This panel closes the underside of a small two-wheeled toy robot, lets its speaker sound out, and carries its trailing roller. Heights are from the floor, lengths from the wheel axle, which is 27.5 mm up. The front shell is a barrel round the axle, 27.5 mm in radius and 24.6 at 34.6 mm either side, with an opening 55.3 mm wide that ends 17.4 mm up in 7 mm corners. A 28 mm speaker faces forward, 19 mm ahead and 25.5 mm up; its front must be shut off from the inside. Beside it the front shell has shelves, 17.5 mm up, that reach 22.6 mm either side and back to the speaker's face. The roller, 10 mm across and 7.6 wide, turns on a headed 2 mm pin, 37 mm behind and 5 mm up, and presses with up to 2 N. Two 2.2 mm screws go up into the rear shell 23.7 mm either side, 34 mm behind. The battery cover drops two tabs, 6 x 1.1 mm, in at 12 mm either side, 42.6 mm behind. The rear shell's underside rises from 9.5 mm at the axle to 10.4 at the tabs. We need 200,000 a year.

One piece has to be skin, floor, sound outlet and axle bracket, so I mould it in ABS with a 1.6 mm wall. The front continues the shell's drum; the floor rises 1.2 degrees to the rear and lies flat against the rear shell.

Two tabs inside the front shell's feet hold the front edge, so only the two rear screws are needed. Thirteen slots, 1.5 mm wide, let the sound out. They are cut straight up, so the mould forms them without a slide. Behind them a rear wall and two end walls form a duct under the front shell's shelves, notched 0.15 mm clear of the speaker's rim.

Two cheeks, 2.8 mm thick at the pin, leave the roller at least 0.3 mm each side. The pin slips through a 2.04 mm hole in one and presses into 1.97 mm in the other, so one push fixes it. That cross bore is the only feature that needs a side core.

The model, in CadQuery:

```python
"""Belly panel."""

import math
import cadquery as cq

DRAFT = 0.7  # bosses, ribs and bores
LEAST_DRAFT = 0.55  # the duct's walls
SIDE_DRAFT = 1  # faces that show
CLEAR_D = 2.5
RIB = 1.1
SIDES = (1, -1)
BODY_WALL = 1.8
BODY_SEAM = -2.5
AXLE_Z, DRUM_X, DRUM_R, DRUM_END_R = 27.5, 34.6, 27.5, 24.6  # the barrel between the wheels
BACK_X = 30
BACK_Y = 42.5
BACK_CROWN = 2.5
BACK_R = 11.5
BELLY_X, BELLY_TOP, BELLY_CORNER, BELLY_T, BELLY_PLAY = 27.5, 17.3, 7, 1.6, 0.15
FLOOR_Y, FLOOR_Z, FLOOR_RISE = -19, 7.5, 1.2  # the underside: where it starts, and its slope to the rear
ARCH_X, ARCH_R = 18.5, 13
SLOTS, SLOT_PITCH, SLOT_W, SLOT_LOW, SLOT_HIGH = 13, 3.3, 1.5, 8.2, 11.8
SPEAKER_Y, SPEAKER_Z, SPEAKER_PLAY, DUCT_X = -19, 25.5, 0.15, 21.4  # a duct leads from the speaker to the sound slots
FLOOR_SCREW_X, FLOOR_SCREW_Y, FLOOR_PAD_D = 23.7, 34, 5
FOLLOWER_Y, FOLLOWER_D, FOLLOWER_W, FOLLOWER_PIN_L, CHEEK_T = 37, 10, 7.6, 14, 2.8
PIN_D = 2
PIN_SEAT = 2.04
PRESS = 0.03  # the roller's pin is knurled under its head; the ridges stand 0.12 proud and cut into the bore
BAY_MOUTH = 42.6
COVER_X = 20
COVER_T = 1.6
COVER_TAB_X = 12
COVER_TAB_W = 6
COVER_TAB_T = 1.1
SPEAKER_D = 28


def slope(degrees):
    return math.tan(math.radians(degrees))


def floor_z(y):
    """Height of the belly panel's underside."""
    return FLOOR_Z + (y - FLOOR_Y) * slope(FLOOR_RISE)


FLOOR_SEAT = floor_z(FLOOR_SCREW_Y - FLOOR_PAD_D / 2) - 0.15


def rod(start, end, d):
    way = cq.Vector(*end) - cq.Vector(*start)
    return cq.Workplane(obj=cq.Solid.makeCylinder(d / 2, way.Length, cq.Vector(*start), way))


def block(xs, ys, zs):
    sizes = [abs(b - a) for a, b in (xs, ys, zs)]
    return cq.Workplane(origin=(min(xs), min(ys), min(zs))).box(*sizes, centered=False)


def wedge(xs, ys, zs, way, draft=DRAFT):
    """A block that has its sizes at the first end of one axis (way: 0, 1 or 2) and narrows toward the second."""
    spans, ends = [xs, ys, zs], []
    for at in spans[way]:
        less = abs(at - spans[way][0]) * slope(draft)
        (u0, u1), (v0, v1) = [(min(s) + less, max(s) - less) for k, s in enumerate(spans) if k != way]
        corners = [cq.Vector(*p[:way], at, *p[way:]) for p in ((u0, v0), (u1, v0), (u1, v1), (u0, v1))]
        ends.append(cq.Wire.makePolygon(corners, close=True))
    return cq.Workplane(obj=cq.Solid.makeLoft(ends, True))


def back_outline(height):
    """The plan of the back, at the level of the feet, run up to this height."""
    edge = BACK_Y - BACK_CROWN
    at_front, at_corner = (BACK_X - (y - BODY_SEAM) * slope(SIDE_DRAFT) for y in (BODY_SEAM - 6, edge))
    return (
        cq.Workplane("XY")
        .moveTo(-at_corner, edge)
        .lineTo(-at_front, BODY_SEAM - 6)
        .lineTo(at_front, BODY_SEAM - 6)
        .lineTo(at_corner, edge)
        .threePointArc((0, BACK_Y), (-at_corner, edge))
        .close()
        .extrude(height)
        .edges("|Z")
        .edges(">Y")
        .fillet(BACK_R)
    )


def above_floor(lift):
    return (
        cq.Workplane("YZ", origin=(-100, 0, 0))
        .polyline([(-40, floor_z(-40) + lift), (70, floor_z(70) + lift), (70, 90), (-40, 90)])
        .close()
        .extrude(200)
    )


def barrel(inset, half=BELLY_X):
    """The drum between the wheels, this far under its skin."""
    end = DRUM_END_R - inset
    return (
        cq.Workplane("XZ", origin=(0, 0, AXLE_Z))
        .moveTo(-DRUM_X, end)
        .threePointArc((0, DRUM_R - inset), (DRUM_X, end))
        .lineTo(DRUM_X, 0)
        .lineTo(-DRUM_X, 0)
        .close()
        .revolve(360, (0, 0, 0), (1, 0, 0))
        .intersect(cq.Workplane(origin=(0, 0, AXLE_Z)).box(2 * half, 80, 80))
    )


def under_arch(lift):
    """The clear space under the belly, up to this far above its underside."""
    plane = cq.Plane(origin=(0, -40, floor_z(-40)), xDir=(1, 0, 0), normal=(0, -1, -slope(FLOOR_RISE)))
    return (
        cq.Workplane(plane)
        .center(0, lift - 15)
        .rect(2 * (ARCH_X + ARCH_R + lift), 30)
        .extrude(-110)
        .faces(">Z")
        .edges("not |X")
        .fillet(ARCH_R + lift)
    )


def belly_tab(outer, reach):
    """A pair of tabs that lie on the inside of the front shell's feet and carry the panel's front."""
    return (
        barrel(outer, 33)
        .cut(barrel(BODY_WALL + 1.6, 33))
        .intersect(block((BELLY_X - 4, reach), (-16.3, -11.5), (0, 20)))
        .cut(under_arch(BELLY_T / 2))
        .mirror("YZ", union=True)
    )


def follower_bore():
    """The pin's plain end slips into the right cheek, and its knurl is pressed into the left one up to the head."""
    axis, reach = (FOLLOWER_Y, FOLLOWER_D / 2), FOLLOWER_PIN_L / 2 + 1
    return rod((-reach, *axis), (0, *axis), PIN_SEAT).union(rod((0, *axis), (reach, *axis), PIN_D - PRESS))


def sound_duct():
    """A rear wall, notched for the speaker's rim, and two end walls: with the front shell's shelves they shut the sound slots off from the inside."""
    rear, top = SPEAKER_Y + 0.1, BELLY_TOP + BELLY_PLAY
    ends = wedge((DUCT_X - 0.1, DUCT_X + RIB + 0.15), (-30, rear + 0.5), (FLOOR_Z, BELLY_TOP), 2, LEAST_DRAFT)
    return (
        wedge((-DUCT_X - RIB - 0.2, DUCT_X + RIB + 0.2), (rear - 0.1, rear + RIB + 0.15), (FLOOR_Z, top + RIB), 2, LEAST_DRAFT)
        .union(ends.mirror("YZ", union=True))
        .cut(rod((0, -30, SPEAKER_Z), (0, 0, SPEAKER_Z), SPEAKER_D + 2 * SPEAKER_PLAY))
        .intersect(barrel(BELLY_T / 2).cut(under_arch(BELLY_T / 2)))
    )


gap = FOLLOWER_W / 2 + 0.3
belly = (
    cq.Workplane("XZ", origin=(0, 40, 0))
    .center(0, BELLY_TOP - 15)
    .rect(2 * BELLY_X, 30)
    .extrude(80)
    .faces(">Z")
    .edges("|Y")
    .fillet(BELLY_CORNER)
)
panel = (
    barrel(0)
    .cut(under_arch(0))
    .intersect(belly)
    .cut(above_floor(BELLY_T).intersect(block((-40, 40), (-4, 50), (0, 40))))
)

# Floor under the back
lip = (
    cq.Workplane("XY")
    .center(0, BAY_MOUTH + COVER_T + 1.3 - 6)
    .rect(2 * COVER_X + 3.2, 12)
    .extrude(20)
    .edges("|Z")
    .fillet(1.5)
)
floor = (
    back_outline(20)
    .intersect(block((-BELLY_X, BELLY_X), (-60, 60), (-1, 21)))
    .union(lip)
    .intersect(above_floor(0))
    .cut(above_floor(BELLY_T))
)
panel = (
    panel.union(floor)
    .cut(barrel(BELLY_T, 30).cut(under_arch(BELLY_T)))
    .union(belly_tab(BODY_WALL + 0.3, BELLY_X + 3))
    .union(belly_tab(1, BELLY_X))
)

slots = cq.Workplane("XY")  # sound slots
for k in range(SLOTS):
    x = (k - (SLOTS - 1) / 2) * SLOT_PITCH
    radius = DRUM_R - (DRUM_R - DRUM_END_R) * (x / DRUM_X) ** 2
    near, far = (-math.sqrt(radius ** 2 - (AXLE_Z - z) ** 2) for z in (SLOT_LOW, SLOT_HIGH))
    slots = slots.moveTo(x, (near + far) / 2).slot2D(near - far + 0.4, SLOT_W, 90)
panel = panel.cut(slots.extrude(BELLY_TOP)).union(sound_duct())

# Cheeks of the follower, screw pads and slots for the cover's tabs
for s in SIDES:
    cheek = (
        cq.Workplane("YZ", origin=(s * gap, 0, 0))
        .moveTo(FOLLOWER_Y, FOLLOWER_D / 2)
        .circle(2.9)
        .extrude(s * (CHEEK_T + 0.2))
        .polyline([(FOLLOWER_Y - 2.8, 4.3), (FOLLOWER_Y + 2.8, 4.3), (FOLLOWER_Y + 5, 9.5), (FOLLOWER_Y - 5, 9.5)])
        .close()
        .extrude(s * (CHEEK_T + 0.2))
        .intersect(wedge((s * gap, s * (gap + CHEEK_T + 0.1)), (20, 50), (9.6, 0), 2))
    )
    pad = rod((s * FLOOR_SCREW_X, FLOOR_SCREW_Y, FLOOR_SEAT), (s * FLOOR_SCREW_X, FLOOR_SCREW_Y, FLOOR_SEAT + 1), FLOOR_PAD_D)
    panel = panel.union(cheek).union(pad)

openings = (
    cq.Workplane("XY")
    .moveTo(0, FOLLOWER_Y)
    .rect(2 * gap, FOLLOWER_D - 0.6)
    .pushPoints([(s * FLOOR_SCREW_X, FLOOR_SCREW_Y) for s in SIDES])
    .circle(CLEAR_D / 2)
    .pushPoints([(s * COVER_TAB_X, BAY_MOUTH + COVER_TAB_T / 2) for s in SIDES])
    .rect(COVER_TAB_W + 0.4, COVER_TAB_T + 0.2)
    .extrude(BELLY_TOP)
)
result = panel.cut(openings).cut(follower_bore())
```
